A robot's front wheels hang on a beam that rocks a degree or two about a fixed 14 mm pin, and this part carries the pin's bushes inside the beam. From the pin's axis, the beam is a box tube 120 mm wide along the pin, with only 13 mm free to the inside of its upper wall; at each end a dry bush goes in, 16 mm outside and 17 mm long over its flange of 22 × 1 mm. The bushes run between two fixed bosses 128 mm apart, each faced with a 1.5 mm shim, and 0.4 mm of end play must remain. A hard start in reverse puts up to 4.7 kN on one bush; 30 are made a year.

The length follows from the gap: 128 less two shims, two flanges and the play leaves 122.6 mm. That is 2.6 mm more than the beam's width, so the bush flanges bear on this part's ends and the beam's walls stay clear of the shims. The part stands only 1.3 mm out of each wall, and the flange reaches 1 mm past its outside, so the weld bead is ground back below the end before a bush goes in.

The bore is 16 mm H7 for the bushes. A chamfer at each mouth leaves 14.5 mm of a bush's length backed, so at 4.7 kN it sees 4,700 / (14 × 14.5) = 23 MPa, which a dry bush stands at this slow swing. With 20 mm outside, the wall is 2 mm; the axis has 13 mm of room above it, so 3 mm stays free.

I use S235 because it is welded into both walls of the beam. Welding would pull a finished bore out of line, so the thick tube is only faced to length at first. Once welded in, it is opened and reamed right through, which puts both bush seats on one axis. The bore and both end faces are masked for coating, as 0.1 mm of paint on each end would take half of the end play.

Each mouth of the bore gets a chamfer of 1.5 mm × 45° after reaming. A flanged bush has a radius of up to about 1.5 mm under its flange, so in a sharp mouth it would stand off the end by up to that much and use up the 0.4 mm of end play. The chamfer leaves a ring 0.5 mm wide for the flange to bear on.

CAD program (build123d, mm):

```python
"""Rocker sleeve."""

from build123d import *

X = Vector(1, 0, 0)
Z = Vector(0, 0, 1)
PIVOT_D = 20
PIVOT_GAP = 128
PIVOT_BUSH = (14, 16, 17, 22, 1)
PIVOT_SHIM = 1.5
PIVOT_END_PLAY = 0.4
MOUTH_CHAMFER = 1.5  # clears the radius under a bush's flange; cut after reaming


def seat(at, z=Z, x=None):
    """A place with its Z along z."""
    z = Vector(z).normalized()
    return Plane(origin=at, z_dir=z, x_dir=x or (X if abs(z.Z) > 0.99 else Z.cross(z))).location


def rod(d, start, end, along=Z, at=(0, 0, 0), mode=Mode.ADD):
    with Locations(seat(Vector(at) + Vector(along).normalized() * ((start + end) / 2), along)):
        Cylinder(d / 2, abs(end - start), mode=mode)


ROCKER_SLEEVE_L = PIVOT_GAP - 2 * (PIVOT_SHIM + PIVOT_BUSH[4]) - PIVOT_END_PLAY
bore = PIVOT_BUSH[1]
outside = PIVOT_D
z0 = -ROCKER_SLEEVE_L / 2
z1 = ROCKER_SLEEVE_L / 2

with BuildPart() as part:
    rod(outside, z0, z1)
    Hole(bore / 2)
    chamfer(part.edges().filter_by(GeomType.CIRCLE).group_by(SortBy.RADIUS)[0], MOUTH_CHAMFER)

result = part.part
```
